- Carries 10 litres of pesticide mix under a spraying drone. 3,000 a year; tooling money is short.
- Datum: machine's centre at floor level, x rearwards; mm.
- Four leg clamps: level seats at z 230, M4 threads at x ±50 and ±80, y ±154. The 18 mm legs pass at x ±65, y ±183 there, spreading downwards by 20 degrees.
- Battery plate, 234 × 192, on top: M4 at x -100 and 86, y ±89, z 280. The battery slides out rearwards.
- Pump below: M4 at x 59 and 83, y ±26, z 135.
- Accessories: M4 at (-140, ±50) and (±65, ±118), z 305.
- Two separate threaded necks: filler, 108 across with a 98 hole; outlet, 42 with a 32 hole, at x -89 underneath.
- Filling is from above. Body and camera overhang to x -206.
- Full lift doubles all weights.

A closed vessel for pesticide suggests polyethylene. Rotational moulding makes it in one hollow piece from a cheap two-part mould, and 3,000 a year is within its pace. It gives one even wall, here 3 mm, so every feature must be a fold of that wall.

The hull is faceted with 6 mm edge radii and parts at its waist, z 203. The nose overhangs the waist by 55 mm, so round it the mould's joint must climb to about z 265; a flat joint would lock the tank in. The leg clamps are screwed down on ledges at z 230. Rails rise to z 305 on both sides and in front of the battery and leave the rear open. Closed pockets 8 mm deep take threaded inserts without piercing the wall.

The nose carries the filler at x -222, leaning 15 degrees forwards, clear of the camera. The floor at z 137 surrounds the outlet. Short stubs receive the necks, since this process cannot form an accurate thread. A shallow channel stiffens each rear corner.

The part in build123d (millimetres):

```python
"""Tank."""

import functools
import math
from build123d import *

TANK_WALL, TANK_ROUND = 3, 6
FLOOR_Z, LEDGE_Z, RAIL_Z, SUMP_Z, SEAM_Z = 278, 230, 305, 137, 203
TANK_HULL = [
    [(0, 0, FLOOR_Z), (50, 0, FLOOR_Z), (0, 50, FLOOR_Z)],
    [(-217, 65, 270), (-181, 92, 267), (-128, 108, 280)],
    [(-217, 65, 273), (-222, 65, SEAM_Z), (-138, 149, SEAM_Z)],
    [(-100, 151, SEAM_Z), (100, 151, SEAM_Z), (0, 122, FLOOR_Z)],
    [(124, 149, SEAM_Z), (170, 72, SEAM_Z), (148, 68, FLOOR_Z)],
    [(170, 0, SEAM_Z), (170, 50, SEAM_Z), (148, 0, FLOOR_Z)],
    [(170, 0, SEAM_Z), (170, 50, SEAM_Z), (125, 0, 146)],
    [(-60, 70, SUMP_Z), (78, 151, SEAM_Z), (125, 30, 146)],
    [(-100, 151, SEAM_Z), (100, 151, SEAM_Z), (0, 70, SUMP_Z)],
    [(-139, 70, SUMP_Z), (-222, 65, SEAM_Z), (-138, 149, SEAM_Z)],
    [(-139, 0, SUMP_Z), (-139, 50, SUMP_Z), (-232, 0, SEAM_Z)],
    [(-232, 0, SEAM_Z), (-232, 50, SEAM_Z), (-226, 0, 273)],
    [(0, 0, SUMP_Z), (50, 0, SUMP_Z), (0, 50, SUMP_Z)],
]
TANK_BAND = [
    [(0, 0, LEDGE_Z), (50, 0, LEDGE_Z), (0, 50, LEDGE_Z)],
    [(-100, 167, SEAM_Z), (100, 167, SEAM_Z), (0, 166, LEDGE_Z)],
    [(-110, 167, SEAM_Z), (-136, 146, SEAM_Z), (-109, 166, LEDGE_Z)],
    [(106, 167, SEAM_Z), (124, 147, SEAM_Z), (105, 166, LEDGE_Z)],
    [(-150, 0, SEAM_Z), (-150, 50, SEAM_Z), (-149, 0, LEDGE_Z)],
    [(125, 0, SEAM_Z), (125, 50, SEAM_Z), (124, 0, LEDGE_Z)],
    [(0, 0, 201), (50, 0, 201), (0, 50, 201)],
]
TANK_RAILS = [
    [(0, 0, RAIL_Z), (50, 0, RAIL_Z), (0, 50, RAIL_Z)],
    [(-100, 147, LEDGE_Z), (100, 147, LEDGE_Z), (0, 134, RAIL_Z)],
    [(-148, 104, RAIL_Z), (-118, 134, RAIL_Z), (-132, 147, LEDGE_Z)],
    [(-150, 0, RAIL_Z), (-150, 50, RAIL_Z), (-181, 0, 263)],
    [(-195, 0, 240), (-195, 50, 240), (-195, 0, 263)],
    [(-214, 65, 273), (-219, 65, SEAM_Z), (-135, 149, SEAM_Z)],
    [(97, 0, RAIL_Z), (97, 50, RAIL_Z), (114, 0, 283)],
    [(114, 0, 283), (114, 50, 283), (120, 0, LEDGE_Z)],
    [(0, 0, 207), (50, 0, 207), (0, 50, 207)],
]
TANK_CHIN = [(-287, 264), (-258, 229), (-205, 193)]  # x, z
BAY_FRONT, BAY_HALF = -127, 101
NOTCH_HALF, NOTCH_Z, RECESS_Z, RECESS_DEEP = 22, 293, 260, 11
FILLER_AT, FILLER_TILT, NOSE_HALF = (-222, 0, 288), 15, 64
NECK_D = 108
SUMP_X, SUMP_D, SUMP_H = -89, 42, 18
FOOT_Y = 154
FOOT_SPAN = 15
RAIL_HOLES = [(x, s * y) for x, y in ((-140, 50), (-65, 118), (65, 118)) for s in (-1, 1)]  # for accessories
TRAY_HOLES = [(x, y) for x in (-100, 86) for y in (-89, 89)]
TRAY_PAD = 2
LEG_X = 65
PUMP_FEET, PUMP_PAD = [(x, y) for x in (59, 83) for y in (-26, 26)], 2
Z = Vector(0, 0, 1)
CUT = Mode.SUBTRACT


def tan(degrees):
    return math.tan(math.radians(degrees))


def level(z):
    return Plane.XY.offset(z)


def station(x):
    """The plane square to x at that place; its own axes are y and z."""
    return Plane.YZ.offset(x)


def outline(plane, points, radius=0):
    with BuildSketch(plane) as sketch:
        Polygon(*points, align=None)
        if radius:
            fillet(sketch.vertices(), radius)
    return sketch.sketch


def oblong(u0, u1, v0, v1):
    return [(u0, v0), (u1, v0), (u1, v1), (u0, v1)]


def inset(points, by):
    """The polygon with each side moved inward."""
    area = sum(a[0] * b[1] - b[0] * a[1] for a, b in zip(points, points[1:] + points[:1]))
    corners = []
    for before, here, after in zip(points[-1:] + points[:-1], points, points[1:] + points[:1]):
        a, b = (Z.cross(Vector(q) - Vector(p)).normalized() for p, q in ((before, here), (here, after)))
        corners.append(tuple(Vector(here) + (a + b) * (math.copysign(1, area) * by / (1 + a.dot(b))))[:2])
    return corners


def prism(plane, points, length, draft=0, radius=0, mode=Mode.ADD):
    """A polygon extruded from its plane; it narrows by the draft on its way."""
    if not draft:
        return extrude(outline(plane, points, radius), length, dir=plane.z_dir, mode=mode)
    lean = abs(length) * tan(draft)
    return loft([outline(plane, points, radius), outline(plane.offset(length), inset(points, lean), radius and radius - lean)], ruled=True, mode=mode)


def turned(points, at=(0, 0, 0), along=Z, mode=Mode.ADD):
    """A profile of (radius, height) points revolved about an axis, at one place or at a list of places."""
    frame = Plane((0, 0, 0), z_dir=along)
    with BuildPart() as feature:
        revolve(outline(Plane(frame.origin, x_dir=frame.x_dir, z_dir=-frame.y_dir), points), Axis(frame.origin, along))
    with Locations(*(at if isinstance(at, list) else [at])):
        add(feature.part, mode=mode)


def post(d, length, at=(0, 0, 0), along=Z, draft=0, mode=Mode.ADD):
    turned([(0, 0), (d / 2, 0), (d / 2 - length * tan(draft), length), (0, length)], at, along, mode)


def hole(d, depth, at=(0, 0, 0), along=-Z, draft=0):
    post(d, depth, at, along, draft, CUT)


def trim(corners, inside, by=0):
    """Cuts off all that lies beyond the plane through three corners, moved toward the inside."""
    a, b, c = map(Vector, corners)
    out = (b - a).cross(c - a).normalized()
    out = out if out.dot(a - Vector(inside)) > 0 else -out
    split(bisect_by=Plane(a - out * by, z_dir=out), keep=Keep.BOTTOM)


def both_sides(corners):
    return [corners, [(x, -y, z) for x, y, z in corners]]


QUARTERS = [(1, 1), (-1, 1), (-1, -1), (1, -1)]
FILLER = Plane(FILLER_AT, x_dir=(1, 0, tan(FILLER_TILT)), z_dir=(-tan(FILLER_TILT), 0, 1))


def faceted(facets, inside):
    """A block cut to its facets, one edge radius under size."""
    with BuildPart() as block:
        with Locations(inside):
            Box(600, 600, 600)
        for facet in facets:
            for corners in both_sides(facet):
                trim(corners, inside, TANK_ROUND)
    return block.part


@functools.cache
def tank_blocks():
    """Hull, waist band, battery rails and nose, each one edge radius under size."""
    r = TANK_ROUND
    with BuildPart() as rails:
        add(faceted(TANK_RAILS, (0, 0, 260)))
        prism(level(RAIL_Z), oblong(BAY_FRONT - 2 - r, 200, -BAY_HALF - 2 - r, BAY_HALF + 2 + r), -100, 4, 14 + r, CUT)
        flare = lambda z: NOTCH_HALF + r + (z - RECESS_Z) * tan(12)
        for floor, start in ((NOTCH_Z, 0), (RECESS_Z, 147 - RECESS_DEEP - r)):
            with BuildPart(mode=Mode.PRIVATE) as notch:
                prism(Plane.XZ, [(-flare(floor - r), floor - r), (flare(floor - r), floor - r), (flare(320), 320), (-flare(320), 320)], -180, radius=r + 6 if start else 0)
                if start:
                    trim([(-50, start, LEDGE_Z), (50, start, LEDGE_Z), (0, start - 13, RAIL_Z)], (0, 200, 280))
                mirror(about=Plane.XZ)
            add(notch.part, mode=CUT)
    with BuildPart() as nose:
        half, top = NOSE_HALF - r - 1, 320
        post(2 * half, 150, (FILLER_AT[0], 0, top), -Z, -1.5)
        prism(station(FILLER_AT[0]), [(-half, top), (half, top), (half + 150 * tan(1.5), top - 150), (-half - 150 * tan(1.5), top - 150)], 72)
        split(bisect_by=FILLER.offset(-r), keep=Keep.BOTTOM)
        split(bisect_by=level(RAIL_Z - 2.5 - r), keep=Keep.BOTTOM)
        for (x0, z0), (x1, z1) in zip(TANK_CHIN, TANK_CHIN[1:]):
            trim([(x0, 0, z0), (x0, 50, z0), (x1, 0, z1)], (-200, 0, 260), r)
    with BuildPart() as hull:
        add(faceted(TANK_HULL, (0, 0, 220)))
        for a, b, c in (map(Vector, corners) for corners in both_sides(TANK_HULL[4])):  # a stiffening channel down each rear corner
            out = (b - a).cross(c - a).normalized()
            facet = Plane((a + b) / 2, x_dir=(a - b) * a.Y, z_dir=out * out.X)
            prism(facet, [(-11 - r, 24), (11 + r, 24), (24 + r, 100), (-24 - r, 100)], -r - 4, radius=r + 2, mode=CUT)
    return hull.part, faceted(TANK_BAND, (0, 0, 215)), rails.part, nose.part


@functools.cache
def tank_form(wall=0):
    """The tank's outside as one solid or, with its wall, the room within."""
    with BuildPart() as form:
        add([block.solid().offset_3d([], TANK_ROUND - wall, kind=Kind.ARC) for block in tank_blocks()])
    return form.part


FOOT_HOLES = [(sx * (LEG_X + x), sy * FOOT_Y) for sx, sy in QUARTERS for x in (-FOOT_SPAN, FOOT_SPAN)]
LEDGE_INSERTS = [Vector(x, y, LEDGE_Z) for x, y in FOOT_HOLES]
RAIL_INSERTS = [Vector(x, y, RAIL_Z) for x, y in RAIL_HOLES]
TRAY_INSERTS = [Vector(x, y, FLOOR_Z + TRAY_PAD) for x, y in TRAY_HOLES]
PUMP_INSERTS = [Vector(x, y, SUMP_Z - PUMP_PAD) for x, y in PUMP_FEET]
PUMP_BASE = oblong(PUMP_FEET[0][0], PUMP_FEET[-1][0], PUMP_FEET[0][1], PUMP_FEET[-1][1])
SUMP = Vector(SUMP_X, 0, SUMP_Z - SUMP_H)
NECK_SEAT = 5
STUB_H = 4
POCKET_DEEP = 8
FILLER_BORE, SUMP_BORE = NECK_D - 2 * NECK_SEAT, SUMP_D - 2 * NECK_SEAT
TANK_OPENINGS = [(FILLER_BORE, FILLER.offset(STUB_H).origin, -FILLER.z_dir), (SUMP_BORE, SUMP + Z * (SUMP_H - STUB_H), Z)]


@functools.cache
def tank_shape(wall=0):
    """The form with the stubs of its necks, and pads and pockets for inserts."""
    with BuildPart() as necks:
        for d, at, out in ((NECK_D, FILLER.origin, FILLER.z_dir), (SUMP_D, SUMP + Z * SUMP_H, -Z)):
            r = d / 2 - wall
            turned([(0, -8), (r + wall / 3, -8), (r + wall / 3, -wall), (r - 0.1 - wall / 5, STUB_H - 1.1 * wall), (0, STUB_H - 1.1 * wall)], at, out)
        prism(level(SUMP_Z - PUMP_PAD + wall), inset(PUMP_BASE, 0.6 * wall - 11), 20, -40, 8 - 0.6 * wall)
        if not wall:
            post(13, 5, TRAY_INSERTS, -Z, -40)
    with BuildPart() as pockets:
        r, floor, blend, flare = 2.5 + wall, POCKET_DEEP + wall, 0.3 + 0.5 * wall, 0.2 + 0.3 * wall
        for places, out in ((TRAY_INSERTS + LEDGE_INSERTS + RAIL_INSERTS, Z), (PUMP_INSERTS, -Z)):
            turned([(0, -1), (r + flare, -1), (r + flare, wall), (r, wall + flare), (r, floor - blend), (r - blend, floor), (0, floor)], places, -out)
    with BuildPart() as shape:
        add([tank_form(wall), necks.part])
        add(pockets.part, mode=CUT)
    return shape.part


# rotationally moulded with one even wall, its necks welded on
with BuildPart() as tank:
    add(tank_shape())
    add(tank_shape(TANK_WALL), mode=CUT)
    for d, at, along in TANK_OPENINGS:
        hole(d, 2 * TANK_WALL, at, along)

result = tank.part
```
